A downward camera hangs under the middle of a field robot's front beam. Its carrier needs a rigid post. Datum: the middle of the beam's underside, z up, y rearward.

- Beam: two angle brackets, 36 wide, can be slid along it against the post's sides. Each has a 9 mm hole at y = 0, z = −23, in a 4 mm wall.
- Carrier: its back face lies at y = −17.5, with four 4.5 mm holes at x = ±12.5, z = −49 and −73. It is 8 thick there.
- The carrier's shelf passes beneath, with its top at z = −80.
- Two screws in that shelf are reached from above: keep x beyond ±26 free below the brackets.
- Load: under 0.3 kg, jolts of 3 g. The camera's aim must not shift.
- Rain and dust. Yearly need: 10.

The load is small; what matters is good threads and flat faces. The carrier's holes ask for M4 threads off the centre line, where a hollow section offers only a thin wall. Solid bar gives them full depth.

The post is a piece of 35 x 35 bar in 6061, sawn to 80, drilled and tapped, then black anodised. With 35 its front face lies at y = −17.5, its sides nearly fill the 36 brackets, and 8.5 stays free beside it for the shelf's screws. At 80 long it backs the carrier down to the shelf.

One M8 thread runs right through at z = −23 and serves both brackets. A 16 mm screw reaches 12 into it from each side, so the two don't meet. The four M4 threads are blind, with 10 of full thread.

CAD program (FreeCAD, mm):

```python
"""Camera post."""

import FreeCAD as App
import Part
from FreeCAD import Vector

RIGHT = Vector(1, 0, 0)
FRONT = Vector(0, -1, 0)
PITCH = {4: 0.7}

BRACKET_HOLE = 23
POST, POST_H = 35, 80
POST_BOLTS = [(x, z) for x in (-12.5, 12.5) for z in (-49, -73)]


def holes(at, out, d, depth, blind=False):
    """Like holes: their mouths, the way these look, size and depth. A tapped hole stands at its major diameter."""
    tools = [Part.makeCylinder(d / 2, depth, p, -out) for p in at]
    if blind:
        pitch = PITCH[d]
        core = round(d - pitch, 2)
        drilled = depth + 3 * pitch
        tools += [Part.makeCylinder(core / 2, drilled, p, -out) for p in at]
    return tools


POST_CROSS = holes([Vector(POST / 2, 0, -BRACKET_HOLE)], RIGHT, 8, POST)
POST_TAPS = holes([Vector(x, -POST / 2, z) for x, z in POST_BOLTS], FRONT, 4, 10, blind=True)

part = Part.makeBox(POST, POST, POST_H, Vector(-POST / 2, -POST / 2, -POST_H))
for tool in POST_CROSS + POST_TAPS:
    part = part.cut(tool)

result = part
Part.show(result)
```
